A corrugated conduit carries a robot's cables from one moving housing to the next. At each end it enters through a wall that must stay tight against paint mist. Design the piece that holds and seals it there.

- Wall: a machined face, flat over 75 mm, with a 38 mm hole and four M4 threads on a 63 mm circle.
- Conduit: 36 mm outside, grooves 4 mm apart.
- Seal, bought: a ribbed rubber ring for this conduit, 43 mm outside and 12 mm long when free. Its three ribs, 2 mm wide at the root and 4 mm apart, lie in the conduit's grooves, the middle one at half the ring's length. It must be squeezed along its length by about 15 %.
- The conduit bends and tugs with every move and must not creep out.
- Two in each arm, 400 a year.

Everything here is round, so the boss is turned from 6061 bar, with the holes drilled afterwards; 400 a year would not repay a die.

The seal sits in a counterbore at the wall side, 44.5 mm wide and 10.2 mm deep. Bolting the boss down shortens the ring from 12 to 10.2 mm, the 15 % asked for. The rubber then fills about 95 % of the room, so it presses on conduit, boss and wall without locking solid.

The flange is 74 mm wide and 7 mm thick. Its neck is 54 mm at the root, which leaves 1 mm beside the 7 mm screw heads. The neck runs out to 27 mm and guides the conduit in its bore. The bore is 36.5 mm, since 36 mm, the conduit's own size, would leave no play to slide it in.

An M4 set screw enters a groove of the conduit, so that the tug goes into metal and not into the seal. The squeezed seal's middle rib holds a groove 5.1 mm from the wall, so others lie at 17.1 and 21.1 mm, and a screw at 19 mm would meet a crest. The threaded hole therefore lies 17.1 mm from the wall. The screw has a cone point, ISO 4027, since a flat one is 2.5 mm wide and the groove about 2 mm. The cone goes about 0.8 mm into the groove before it bears on both edges, and the screw then lies some 2 mm under the neck's surface.

The part in build123d (millimetres):

```python
"""Conduit boss."""

import math
from typing import NamedTuple
from build123d import *

LEAD = 0.5  # lead-in chamfer
PITCH = {3: 0.5, 4: 0.7, 5: 0.8, 6: 1, 8: 1.25, 10: 1.5, 12: 1.75}
CLEAR = {3: 3.4, 4: 4.5, 5: 5.5, 6: 6.6, 8: 9, 10: 11, 12: 13.5}
SPOT = {3: 6, 4: 8, 5: 10, 6: 12, 8: 16, 10: 20, 12: 20}  # counterbores and spot faces
RIGHT = (1, 0, 0)
FRONT = (0, 1, 0)
BACK = (0, -1, 0)


def facing(at, way, turn=0):
    """The place at a point whose z looks along way, turned about it by so many degrees."""
    across = FRONT if abs(Vector(way).X) > 0.99 else Vector(RIGHT) - Vector(way) * Vector(way).X
    return Plane(at, across, way).location * Rot(0, 0, turn)


def ring(place, pcd, count, start=0):
    """Points on a bolt circle."""
    return [(place * Rot(0, 0, start + 360 * k / count) * Pos(pcd / 2, 0, 0)).position for k in range(count)]


class Screws(NamedTuple):
    """A set of like screws. Points lie on the face where the thread starts; the heads bear grip further along way."""
    size: int
    length: float
    grip: float
    points: list
    way: tuple  # one direction, or a list with one for each point
    kind: str = "ISO4762"

    @property
    def depth(self):
        return math.ceil(2 * (self.length - self.grip + 1.5 * PITCH[self.size])) / 2

    def holes(self, piece=Location()):
        ways = self.way if isinstance(self.way, list) else [self.way] * len(self.points)
        return [piece.inverse() * facing(point, way) for point, way in zip(self.points, ways)]

    def seats(self, piece=Location()):
        return [hole * Pos(0, 0, self.grip) for hole in self.holes(piece)]

    def threads(self, piece, depth=None):
        return [thread(self.size, hole.position, (hole * Pos(0, 0, -(depth or self.depth))).position) for hole in self.holes(piece)]


def thread(size, start, end, male=False, pitch=None):
    return {"male": male, "d": size, "pitch": pitch or PITCH[size], "from": [round(v, 3) for v in start], "to": [round(v, 3) for v in end]}


HOOD_BOX = (126, 330)  # the first is the x of the wall's face, as one boss sits in the arm; the second is not used here
BOSS_D, BOSS_L, BOSS_FLANGE, CONDUIT_D = 74, 27, 7, 36
CONDUIT_PLAY, CONDUIT_PITCH = 0.5, 4  # in the boss's bore; from groove to groove
CONDUIT_SEAL_ROOM = (44.5, 10.2)
TURRET_BOSS_AT = facing((HOOD_BOX[0], -56, 288), RIGHT)


def boss_screws(place):
    return Screws(4, 14, BOSS_FLANGE, ring(place, 63, 4, 45), RIGHT)


def conduit_screw(place):
    """Its cone point enters the conduit's third groove beyond the one that holds the squeezed seal's middle rib."""
    return Screws(4, 6, -2, [(place * Pos(-CONDUIT_D / 2 - 7, 0, CONDUIT_SEAL_ROOM[1] / 2 + 3 * CONDUIT_PITCH)).position], BACK, "ISO4027")


TURRET_BOSS_SCREWS, TURRET_CONDUIT_SCREW = boss_screws(TURRET_BOSS_AT), conduit_screw(TURRET_BOSS_AT)


def outline(corners):
    """A polygon; a corner's third number rounds it, or chamfers it if it is negative."""
    with BuildSketch() as sketch:
        Polygon(*[corner[:2] for corner in corners], align=None)
        for x, y, size in (corner for corner in corners if len(corner) > 2):
            vertex = sketch.vertices().sort_by_distance((x, y, 0))[0]
            fillet(vertex, size) if size > 0 else chamfer(vertex, -size)
    return sketch.face() if sketch.face().normal_at().Z > 0 else -sketch.face()


def section(profile):
    """The half section of a round piece, from corners (radius, z)."""
    return Plane.XZ * outline(profile)


def spun(profile, place=Location()):
    with BuildPart() as part:
        revolve(section(profile), Axis.Z)
    return place * part.part


def drill_depth(screws):
    return screws.depth + 2 * PITCH[screws.size]


def cut(profile, places):
    """Takes a round feature, given by its half section, out of the piece at each place."""
    tool = spun(profile).solid()
    add([tool.moved(place) for place in places], mode=Mode.SUBTRACT)


def tapped(screws, piece=Location(), through=0, run=0):
    """The tapped holes of a set of screws: blind, with the drill's run-on and point, or through a wall. run drills on, to make a way for grease."""
    r, core, deep = screws.size / 2, (screws.size - PITCH[screws.size]) / 2, run or drill_depth(screws)
    blind = [(r, -screws.depth), (core, -screws.depth), (core, -deep), (0, -deep - core * math.tan(math.radians(20)))]
    cut([(0, 0.5), (r, 0.5), *([(r, -through), (0, -through)] if through else blind)], screws.holes(piece))


def cleared(screws, piece=Location(), sunk=0):
    """The clearance holes of a set of screws; sunk counterbores or spot-faces them from so far above the heads' seats."""
    r, low = CLEAR[screws.size] / 2, -screws.grip - 0.5
    if screws.kind == "ISO10642":
        head = 1.12 * screws.size
        mouth = [(0, sunk + 1), (head + sunk + 1, sunk + 1), (r, r - head)]
        low -= 1
    else:
        mouth = [(0, sunk), (SPOT[screws.size] / 2, sunk), (SPOT[screws.size] / 2, 0), (r, 0)] if sunk else [(0, 0.5), (r, 0.5)]
    cut([*mouth, (r, low), (0, low)], screws.seats(piece))


def conduit_boss_profile():
    r, room, depth = (CONDUIT_D + CONDUIT_PLAY) / 2, CONDUIT_SEAL_ROOM[0] / 2, CONDUIT_SEAL_ROOM[1]
    return [(room, 0, -LEAD), (BOSS_D / 2, 0), (BOSS_D / 2, BOSS_FLANGE, -1), (27, BOSS_FLANGE), (CONDUIT_D / 2 + 5, BOSS_L, 2), (r, BOSS_L, -1), (r, depth), (room, depth)]


with BuildPart() as boss:
    revolve(section(conduit_boss_profile()), Axis.Z)
    cleared(TURRET_BOSS_SCREWS, TURRET_BOSS_AT)
    tapped(TURRET_CONDUIT_SCREW, TURRET_BOSS_AT, through=8)

result = boss.part
```
